- Purpose: one of two front legs that hold a tiny flapping drone off the bench.
- Datum: the centre of a slot in the deck, 0.30 mm long and 0.20 mm wide. Its length points rearward, turned 19° inward.
- The deck is 0.16 mm thick, its underside 2.2 mm above the bench. The slot is in the middle of a front rail 0.72 mm wide; a second rail lies 1.3 to 2.0 mm straight behind the slot.
- A strut 0.5 mm deep runs under the deck in the slot's direction and lies against the leg's outer face.
- With its payload the craft weighs 0.36 g. Its centre of mass is then 7.1 mm above the bench and 1.0 mm behind the slot.
- It must not tip forward on a 10° slope.
- Separate rear feet exist.
- 80 a year.

Tipping settles the foot. On a 10° slope the front edge of the foot must be 7.1 × tan 10° = 1.25 mm ahead of the centre of mass. A plumb leg, flush with the front of its tenon, reaches only 1.12 mm. I rake the leg 0.4 mm forward over its height, which gives 1.5 mm and a tipping angle of about 12°.

The weight is trivial, so handling decides the section: a strip 0.7 mm wide in 0.16 mm carbon-epoxy, laser-cut flat. A tenon of 0.25 × 0.16 mm fits the deck's slot and ends flush with its top.

One small tenon would let the leg rock. Its head therefore runs back 2 mm as a shoulder 0.3 mm deep, which bears under both rails. The shoulder also gives the strut a long flat face to be glued to.

The part in CadQuery (millimetres):

```python
"""Leg. A strip of even width, raked a little forward. The deck rests on the shoulder behind its tenon, and the strut laps its outer face.
Drawn lying flat: X runs rearward along the deck's slot from the slot's centre, Y runs up from the bench, and Z runs through the thickness from one face."""

import cadquery as cq

PLATE_T = 0.16  # the leg's sheet, and the deck that its tenon passes through
LEG_H = 2.2
LEG_W, LEG_TENON_W = 0.7, 0.25
SHOULDER_L, SHOULDER_H = 2, 0.3  # the leg's head runs back under both rails
LEG_RAKE = 0.4  # the feet stand far enough forward for a slope of 11 degrees with the payload on the roof

front, rear = -LEG_TENON_W / 2, LEG_W - LEG_TENON_W / 2
shoulder = (
    cq.Workplane("XY")
    .moveTo(front, LEG_H - SHOULDER_H)
    .rect(SHOULDER_L, SHOULDER_H, centered=False)
    .extrude(PLATE_T)
)
tenon = (
    cq.Workplane("XY")
    .moveTo(front, LEG_H)
    .rect(LEG_TENON_W, PLATE_T, centered=False)
    .extrude(PLATE_T)
)
leg = (
    cq.Workplane("XY")
    .polyline([(front - LEG_RAKE, 0), (rear - LEG_RAKE, 0), (rear, LEG_H), (front, LEG_H)])
    .close()
    .extrude(PLATE_T)
    .union(shoulder)
    .union(tenon)
)

result = leg
```
